A robot arm weighing 570 kg stands on this plate, which passes its loads to four M24 floor anchors at 536 × 476 mm about the turning axis. The arm's foot has eight holes for M20 screws, at 400 × 320 and 320 × 400 mm, whose ends reach 20 mm below the foot, and two 12 mm locating holes 195 mm either side of the axis, across the 536 mm direction. Allow for a 9 kN m overturning moment and 4.3 kN m about the axis, in wet stone dust. Before the plate is anchored, fifteen M12 cap screws on a 240 mm circle round the axis are driven from below. The shop needs 1,500 a year.

The plate must hold threads, locate the foot and leave a way through its middle. I cut it by laser from 25 mm S235, 620 × 560 mm, because every feature runs straight through.

The thickness takes the full 20 mm of M20 thread with 5 mm to spare. With 9 kN m in the worst direction, the outermost screw sees 9,000 N m × 0.256 m / 0.262 m² = 8.8 kN, which is little for an M20.

The centre opening is 280 mm. The M12 heads reach out to 258 mm, so a driver has 11 mm of room beyond them. Four 26 mm holes clear the floor anchors, with their centres 42 mm from the edges.

The laser's holes are not accurate enough for location, so the two 12 mm holes are reamed through. The M20 threads are tapped through as well, which lets the chips fall out. The plate is oiled and needs oiling again in service.

The model, in FreeCAD:

```python
"""Floor plate."""

import FreeCAD as App
import Part
from FreeCAD import Vector


def corners_of(length, width):
    return [(i * length / 2, j * width / 2) for i, j in ((1, 1), (-1, 1), (-1, -1), (1, -1))]


FLOOR_PLATE, FLOOR_PLATE_THICKNESS = (620, 560, 12), 25  # length, width and corner radius; thickness
ANCHORS = corners_of(400, 320) + corners_of(320, 400), 20
DOWELS = [(0, -195), (0, 195)], 12
FLOOR_OPENING = 280  # the driver's way to the head screws
FLOOR_BOLT_HOLES = corners_of(FLOOR_PLATE[0] - 84, FLOOR_PLATE[1] - 84), 26

length, width, radius = FLOOR_PLATE
thickness = FLOOR_PLATE_THICKNESS

plate = Part.makeBox(length, width, thickness, Vector(-length / 2, -width / 2, 0))
upright = [e for e in plate.Edges if e.BoundBox.ZLength > thickness / 2]
plate = plate.makeFillet(radius, upright)

openings = [([(0, 0)], FLOOR_OPENING), FLOOR_BOLT_HOLES, ANCHORS, DOWELS]
tools = [Part.makeCylinder(d / 2, thickness + 2, Vector(x, y, -1)) for points, d in openings for x, y in points]

result = plate.cut(tools)
Part.show(result)
```
